A robot finger's middle link turns about a reducer in its joint, and this part carries the reducer's output into the link. Origin on the joint axis (x), y toward the finger's back, z toward the tip, mm.
- It lies between two halves of the link, from x = -5.8 to -0.5.
- Inside run three sets of three planets: 16 teeth, module 0.3, 20°, centred 4.95 from the axis. The set that carries the output is 2 wide.
- Torque: 0.146 N m rated, 0.535 N m peak.
- Crossing it at (y, z): a motor of 8 diameter at (2, 15.1), 2 mm dowels at (-3.9, 13.8) and (6.9, 18.6), M1.6 screws at (-3.8, 18) and (5.9, 11), wires in a 1.5 hole at (3.9, 10.1).
- Clear a wall 10.3 behind the axis and a hub of radius 8 about (2, 30). The link's back is at y = 10. The link bends from straight to 112° toward -y; the wall does not turn with it, and ends at y = -9 as seen from the straight link.
- 25 a year, greased.

The planets fix the teeth: 2 x 4.95 / 0.3 + 16 = 49, at module 0.3. At peak each of the three output planets pushes with at most 0.535 / (3 x 0.00735) = 24 N on 2 mm of face. That calls for steel, so ring and tail are one piece of 42CrMo4. The blank is milled and the teeth are broached straight through, which the open ends allow.

The ring's outside radius is 10 mm. That leaves 2.3 mm of wall behind the tooth gaps and 0.3 mm to the wall behind.

A tail runs toward the tip between the link's halves. One dowel fits it closely, 14.3 mm from the axis, and would see 0.535 / 0.0143 = 37 N if it took the whole torque. The tail has an 8.2 mm hole for the motor, which runs into a window that lightens the tail and lets the second dowel pass freely. Its end is hollowed to 8.75 mm radius round the hub. Its side away from the back is at y = -6: at 112° the wall's edge lies at 10.3 sin 112° + 9 cos 112° = 6.18 mm on that side, which leaves 0.18 mm.

The model, in build123d:

```python
"""Ring gear. Internal gear with its tail: the core of a middle link."""

import math
from build123d import *

CLEAR = {1.6: 1.8, 2: 2.2, 2.5: 2.7, 3: 3.4, 5: 5.5}
pin_slip = 2.02
tip_motor_d = 8
module, backlash = 0.3, 0.03
ring_z = 49
pinion_shift = 0.3
planet_angle = 20
ring_a, ring_b, ring_r = -5.8, -0.5, 10
small_z = 7
tip_wheel_z = 37
tip_z = 49
second_l = 30
dip_y = 2
link_back = 10
edge = 1
lead_hole = (3.9, 10.1)
lead_hole_d = 1.5
middle_palm = -6
middle_end = 21.5
middle_back_end, dip_socket_r = 24.5, 8.75
middle_screws, middle_dowel = [(-3.8, 18), (5.9, 11)], (-3.9, 13.8)
X = Vector(1, 0, 0)
UP = (Align.CENTER, Align.CENTER, Align.MIN)
CUT = Mode.SUBTRACT


def polar(r, angle, centre=(0, 0)):
    return centre[0] + r * math.cos(math.radians(angle)), centre[1] + r * math.sin(math.radians(angle))


def centres(pinion, wheel):
    """Centre distance of a shifted pinion and its wheel."""
    return module * ((pinion + wheel) / 2 + pinion_shift)


dip_at = (dip_y, second_l)
tip_shaft_at = polar(centres(small_z, tip_z), -80, dip_at)
tip_motor_at = (dip_y, tip_shaft_at[1] - math.sqrt(centres(small_z, tip_wheel_z) ** 2 - (tip_shaft_at[0] - dip_y) ** 2))


def side(x):
    """Sketch plane with (y, z) at x; it extrudes toward +x."""
    return Plane.YZ.offset(x)


def block(u0, u1, v0, v1, r=0, mode=Mode.ADD):
    with Locations(((u0 + u1) / 2, (v0 + v1) / 2)):
        if r:
            RectangleRounded(abs(u1 - u0), abs(v1 - v0), r, mode=mode)
        else:
            Rectangle(abs(u1 - u0), abs(v1 - v0), mode=mode)


def disc(at, r, mode=Mode.ADD):
    with Locations(tuple(at)):
        Circle(r, mode=mode)


def outline(*points, mode=Mode.ADD):
    """A polygon; a third number rounds that corner."""
    if sum(a[0] * b[1] - a[1] * b[0] for a, b in zip(points, points[1:] + points[:1])) < 0:
        points = points[::-1]
    face = Face(Wire.make_polygon([p[:2] for p in points]))
    for p in points:
        if len(p) > 2:
            face = face.fillet_2d(p[2], [face.vertices().sort_by_distance(p[:2])[0]])
    add(face, mode=mode)


def hole(at, way, d, depth, mouth=0):
    """A round hole from at along way; mouth is the diameter of its 90 degree countersink."""
    with Locations(Plane(origin=at, z_dir=way)):
        Cylinder(d / 2, depth, align=UP, mode=CUT)
        if mouth:
            Cone(mouth / 2, d / 2, (mouth - d) / 2, align=UP, mode=CUT)


def half_tooth(z, pressure, r, thin):
    """Half the angle that an involute tooth spans at radius r, in degrees."""
    a = math.radians(pressure)
    b = math.acos(min(module * z / 2 * math.cos(a) / r, 1))
    return math.degrees((math.pi * module / 2 - thin) / (module * z) + math.tan(a) - a - math.tan(b) + b)


def thinning(pressure, shift):
    return backlash - 2 * shift * module * math.tan(math.radians(pressure))


def toothed_hole(z, pressure, radii, thin):
    """Corners of a broached hole with a tooth gap on +x."""
    flank = [(r, half_tooth(z, pressure, r, thin)) for r in radii]
    return [polar(r, 360 * k / z + s * a) for k in range(z) for s in (-1, 1) for r, a in flank[::-s]]


def ring_teeth(z=ring_z, shift=0):
    r = module * (z / 2 + shift)
    return toothed_hole(z, planet_angle, [r - 0.8 * module, r + 0.2 * module, r + 1.25 * module], thinning(planet_angle, shift) - 2 * backlash)


def tail(start):
    """The middle link's body from start to the tip joint, whose hub it follows on the back."""
    block(middle_palm, link_back, start, middle_end)
    block(dip_y, link_back, middle_end, middle_back_end)
    disc(dip_at, dip_socket_r, CUT)


def middle_holes(x, way, depth, dowel=pin_slip, screw=CLEAR[1.6], mouth=0):
    hole((x, *middle_dowel), way, dowel, depth)
    for y, z in middle_screws:
        hole((x, y, z), way, screw, depth, mouth)


with BuildPart() as p:
    with BuildSketch(side(ring_a)):
        Circle(ring_r)
        tail(0)
        outline(*ring_teeth(), mode=CUT)
        disc(tip_motor_at, tip_motor_d / 2 + 0.1, CUT)
        block(-1.9, link_back - edge, 13, 20.5, 1.6, CUT)  # lightens the tail
    extrude(amount=ring_b - ring_a)
    hole((ring_a, *lead_hole), X, lead_hole_d, ring_b - ring_a)
    middle_holes(ring_a, X, ring_b - ring_a)

result = p.part
```
